Two box receptacles on a servo motor must keep out oil and coolant to IP65, and one flat seal should suit both. All sizes are centred on the receptacle.
- Above: a metal flange 38.1 square, with M3 screws 29.4 apart each way. Its barrel, 28.6 across, passes through the seal.
- Below: a recess 0.8 deep, open at the sides. A land of radius 2.3 round each screw stays at full height and must touch the flange bare, for earthing. The recess also leaves the corners outside the screws at full height.
- The opening under the seal is a 29.5 mm hole on one seat. On the other it is a 33 mm square with bosses of radius 4.3 round the screws.

The screw threads are blind. Service may lift a receptacle and put it back. 60,000 a year.

Oil and coolant point to nitrile rubber, and a flat shape at this number is cut from sheet with a steel-rule die.

The recess is 0.8 deep, so I take 1 mm sheet: the flange comes down on its lands and squeezes the rubber by a fifth, however hard the screws are tightened.

Since the lands must stay bare, the outline is a cross that passes inside the screws, with 0.3 mm of play to each land. Water may reach the screws, but their threads are blind.

The arms run out to the flange's edge at 38.1 mm. The hole is 29.5, which clears the barrel by 0.45 all round. The tightest place is beside the bosses of the square seat. There the rubber bears from 16.5 to 18.2 mm from the centre, a strip 1.7 wide, and that is where I would look first for a leak.

CAD program (build123d, mm):

```python
"""Receptacle gasket."""

import math
from build123d import *

GASKET_T = 1
GASKET_PLAY = 0.3
LAND_R = 2.3  # of the land round each receptacle screw
COVER_PORT_D = 29.5
SHELL_FLANGE = 38.1
SHELL_HOLES = 29.4


def polar(r, angle):
    return r * math.cos(math.radians(angle)), r * math.sin(math.radians(angle))


def turned_by(points, angle):
    c, s = polar(1, angle)
    return [(x * c - y * s, x * s + y * c, *rest) for x, y, *rest in points]


def lean(height, angle):
    return height * math.tan(math.radians(angle))


def bent(corners, closed=False):
    """Straight runs and tangent arcs through corners (point, radius)."""
    points, ends = [Vector(p) for p, _ in corners], []
    for k, (corner, (_, radius)) in enumerate(zip(points, corners)):
        come, go = (corner - points[k - 1]).normalized(), (points[(k + 1) % len(points)] - corner).normalized()
        back = lean(radius, come.get_angle(go) / 2)
        ends.append((corner - come * back, come, corner + go * back))
    edges = []
    for k, (start, come, end) in enumerate(ends):
        if (k or closed) and (start - ends[k - 1][2]).length > 1e-6:
            edges.append(Edge.make_line(ends[k - 1][2], start))
        if (end - start).length > 1e-6:
            edges.append(Edge.make_tangent_arc(start, come, end))
    return Wire(edges)


def outline(points, plane=Plane.XY):
    """A sketch through corners (x, y), or (x, y, radius)."""
    with BuildSketch(plane) as sketch:
        add(Face(bent([((x, y), sum(radius)) for x, y, *radius in points], closed=True)))
    return sketch.sketch


def circles(points, d, plane=Plane.XY):
    with BuildSketch(plane) as sketch:
        with Locations(*points):
            Circle(d / 2)
    return sketch.sketch


def between_lands(reach, play=0):
    """Corners of the gasket's outline: a cross that clears the land round each screw by the play."""
    r = LAND_R + play
    edge = SHELL_HOLES / 2 - r
    return [p for k in range(4) for p in turned_by([(reach, edge, 0.5), (edge, edge, r), (edge, reach, 0.5)], 90 * k)]


with BuildPart() as gasket:
    extrude(outline(between_lands(SHELL_FLANGE / 2, GASKET_PLAY)), GASKET_T)
    extrude(circles([(0, 0)], COVER_PORT_D), GASKET_T, mode=Mode.SUBTRACT)

result = gasket.part
```
